Dirt sucked into a pool robot's bin must not fall out again when suction stops. This part closes the inlet's mouth. Datum: the mouth's upper outside edge.

- The mouth's face slopes: its sill lies 20 mm below the datum and 7 mm further into the bin.
- Opening: 84 mm wide, from 3.5 mm below the datum down to the sill. The hood round it is 91 mm wide.
- The hood's roof is 3.5 mm thick and level for 9 mm behind the edge. It has three 3 mm holes, 32 mm apart, 4.5 mm behind the edge.
- 45 l/min must push it open, to about 50°; it shuts by itself.
- Sand, leaves, chlorinated water.
- Fitted by hand, without tools.
- 60,000 a year.

A rubber leaf needs no pin that sand could jam. Silicone stays soft in chlorinated water, and liquid silicone moulding gives leaf, hinge and fixings in one piece.

The leaf hangs from the roof's edge. It is moulded at the slope of the mouth's face, and its own bend springs it shut: in soft silicone of 1 MPa, 88 mm wide, 1 mm thick and 3 mm long, the bend pulls back with about 2 N mm at 50°. Weight hardly helps: the leaf's 3 g are only 0.3 g under water, which gives less than 0.04 N mm. It is 88 mm wide, so it laps the opening by 2 mm at each side, and it runs 1.2 mm past the sill. It is 1.5 mm thick, but only 1 mm over the first 3 mm, so it bends there and stays flat elsewhere.

A tab 8 mm long lies on the level part of the roof. Three studs, 3 mm thick, go through its holes; their tapered heads swell to 4.2 mm under the roof and are pulled through by hand. A head alone couldn't be: it is 2.5 mm long and jams about 1 mm into a hole 3.5 mm deep, so nothing would show under the roof to pull on. Each head therefore has a tail on its tip, 2 mm thick and 12 mm long. When the head jams, over 9 mm of the tail shows under the roof; once the stud is home, the tail ends 2 mm above the sill, clear of the leaf, and can stay on. It is so soft that about 0.05 N lays it over, so a leaf from the pool slides off its end.

The model, in CadQuery:

```python
"""Inlet valve. About the top edge of the throat's mouth."""

import math
import cadquery as cq

WALL = 3.5  # thickness of the hood's roof
SLOT_W = 84
MOUTH_LOW, MOUTH_TOP, MOUTH_LEAN = 26, 46, 7  # the throat's mouth
VALVE_T, VALVE_TAB, STUD_D, STUD_BARB, STUDS = 1.5, 9, 3, 0.6, (-32, 0, 32)
STUD_TAIL = 12  # it shows under the roof while the head is still stuck in its hole


def on_seat(out, down, lean):
    """The point that lies so far from the hinge, square to the seat and down along it."""
    c, s = math.cos(math.radians(lean)), math.sin(math.radians(lean))
    return out * c + down * s, out * s - down * c


lean = math.degrees(math.atan2(MOUTH_LEAN, MOUTH_TOP - MOUTH_LOW))
leaf = math.hypot(MOUTH_LEAN, MOUTH_TOP - MOUTH_LOW) + 1.2
back = lambda out, down: (-on_seat(out, down, lean)[0], on_seat(out, down, lean)[1])
valve = (
    cq.Workplane("YZ")
    .polyline([(0, 0), (VALVE_TAB - 1, 0), (VALVE_TAB - 1, VALVE_T), (0, VALVE_T), back(1, 0), back(1, 3), back(VALVE_T, 4), back(VALVE_T, leaf), back(0, leaf)])
    .close()
    .extrude(SLOT_W / 2 + 2, both=True)
)

# barbed studs, pulled through the hood's roof by their tails
stud = (
    cq.Workplane("XZ")
    .polyline([
        (0, 0),
        (STUD_D / 2, 0),
        (STUD_D / 2, -WALL),
        (STUD_D / 2 + STUD_BARB, -WALL),
        (STUD_D / 2 - 0.5, -WALL - 2.5),
        (STUD_D / 2 - 0.5, -WALL - 2.5 - STUD_TAIL),
        (0, -WALL - 2.5 - STUD_TAIL),
    ])
    .close()
    .revolve(360, (0, 0), (0, 1))
)
for at in STUDS:
    valve = valve.union(stud.translate((at, VALVE_TAB / 2, 0)))

result = valve
```
